- The housing of a small quarter-turn air valve that sits in a tube on a therapy glove.
- Datum: where the plug's axis z crosses the air's axis x.
- Tubes: soft polyurethane, 6 mm outside, 4 mm bore, one from each side along x.
- Plug: 5.7 mm diameter, enters from above. It carries two opposite stop lugs, each 45° wide, out to 5.3 mm radius, from z = 6.2 to 9.1. Its lever covers the whole rim from z = 9.1 up. It must turn 90°.
- Rubber sleeve round the plug: 7.9 mm outside, z = −6 to 2.6, inserted from below. Two ears at its lower end, 2 mm wide and 1.5 mm high, reach 10 mm across and must not turn. The rubber needs some room to swell.
- A keeper on the plug's tail runs at z = −6.2.
- Neighbouring valves stand 19 mm away.
- −60 to +110 kPa; 0.6 N m against the stops.
- 100,000 a year.

The stops decide the material. 0.6 N m on two lugs at 4.6 mm radius is 65 N each. A lug 45° wide and 1.45 mm deep radially, loaded 1.55 mm above its root, sees about 32 MPa in bending. Acetal carries that, and the plug slides on it.

Two 45° lugs 2.9 mm high stand on the rim. With the plug's own 45° lugs between them, 90° of travel remains.

The barrel is 10.6 mm across and 12 mm high. The sleeve's seat opens downward and ends at z = 3.5, which leaves 0.9 mm above the rubber for it to swell. Over it a collar with a 6.0 mm bore guides the plug. A slot across the lower rim takes the ears.

Each port has a 5.4 mm shoulder at 6.5 mm and a 7.5 mm barb. Its 4.9 mm crest stretches the tube 22%. The bore is 2.2 mm.

The mould parts through the barbs; pins make seat and collar, and two slides the ports.

The part in build123d (millimetres):

```python
"""Valve body."""

import math
from build123d import *

DRAFT = 1
TUBE_D = 6
BARB_L, BARB_SHANK, BARB_CREST, BARB_TIP, AIR_BORE = 7.5, 4.2, 4.9, 3.9, 2.2  # for 6 x 4 tube
BARREL_D, BARREL_H, PORT_AT = 10.6, 12, 6.5
SEAT_D = 7.9
SEAT_TOP = 3.5
PLUG_D = 5.7
PLUG_PLAY = 0.3
EAR_W = 2
EAR_H = 1.5
HUB_H = 2.9
STOP_ANGLE = 45
UP = (Align.CENTER, Align.CENTER, Align.MIN)


def turned(profile):
    """A solid of revolution about z, from radii and heights."""
    with BuildPart() as part:
        with BuildSketch(Plane.XZ):
            Polygon(*profile, align=None)
        revolve(axis=Axis.Z)
    return part.part


def barb(shoulder):
    """Radii and heights of a barb for 6 x 4 tube, from its shoulder to its tip."""
    crest = shoulder + BARB_L / 2.5
    return [(BARB_SHANK / 2, shoulder), (BARB_SHANK / 2, crest), (BARB_CREST / 2, crest + 0.3), (BARB_TIP / 2, shoulder + BARB_L)]


def taper(height, draft=DRAFT):
    return height * math.tan(math.radians(draft))


def cone(diameter, low, top, draft=DRAFT / 2):
    """That wide at z = 0, and drafted to widen upward."""
    return turned([(0, low), (diameter / 2 + taper(low, draft), low), (diameter / 2 + taper(top, draft), top), (0, top)])


def port():
    """A shoulder and its barb along z, from the middle of the valve."""
    return turned([(0, 0), (TUBE_D / 2 - 0.3, 0), (TUBE_D / 2 - 0.3, PORT_AT), *barb(PORT_AT), (0, PORT_AT + BARB_L)])


def port_bore(beyond=1):
    end = PORT_AT + BARB_L
    return turned([(0, 0), (AIR_BORE / 2, 0), (AIR_BORE / 2 + 0.06, end), (AIR_BORE / 2 + 0.06, end + beyond), (0, end + beyond)])


def barrel_bore(top=SEAT_TOP):
    """The rubber sleeve's seat, which opens downward."""
    return cone(SEAT_D, -BARREL_H / 2, top, -DRAFT / 2)


def stop_pair(start, inner):
    """Two lugs that face each other across the barrel's rim."""
    with BuildPart() as lugs:
        for turn in (start, start + 180):
            with BuildSketch(Plane.XZ.rotated((0, 0, turn))):
                with Locations((inner, BARREL_H / 2)):
                    Rectangle(BARREL_D / 2 - inner, HUB_H, align=Align.MIN)
            revolve(axis=Axis.Z, revolution_arc=STOP_ANGLE)
    return lugs.part


half, radius = BARREL_H / 2, BARREL_D / 2
with BuildPart() as body:
    add(turned([(0, -half), (radius, -half), (radius + taper(half), 0), (radius, half), (0, half)]))
    add(stop_pair(90 - STOP_ANGLE / 2, PLUG_D / 2 + 1))
    with Locations(Rot(0, 90, 0), Rot(0, -90, 0)):
        add(port())
    with Locations(Rot(0, 90, 0), Rot(0, -90, 0)):
        add(port_bore(), mode=Mode.SUBTRACT)
    add(barrel_bore(), mode=Mode.SUBTRACT)
    add(cone(PLUG_D + PLUG_PLAY, 0, half + 1), mode=Mode.SUBTRACT)  # the plug runs in this collar
    with Locations((0, 0, -half)):
        Box(EAR_W, 2 * BARREL_D, EAR_H, align=UP, mode=Mode.SUBTRACT)

result = body.part
```
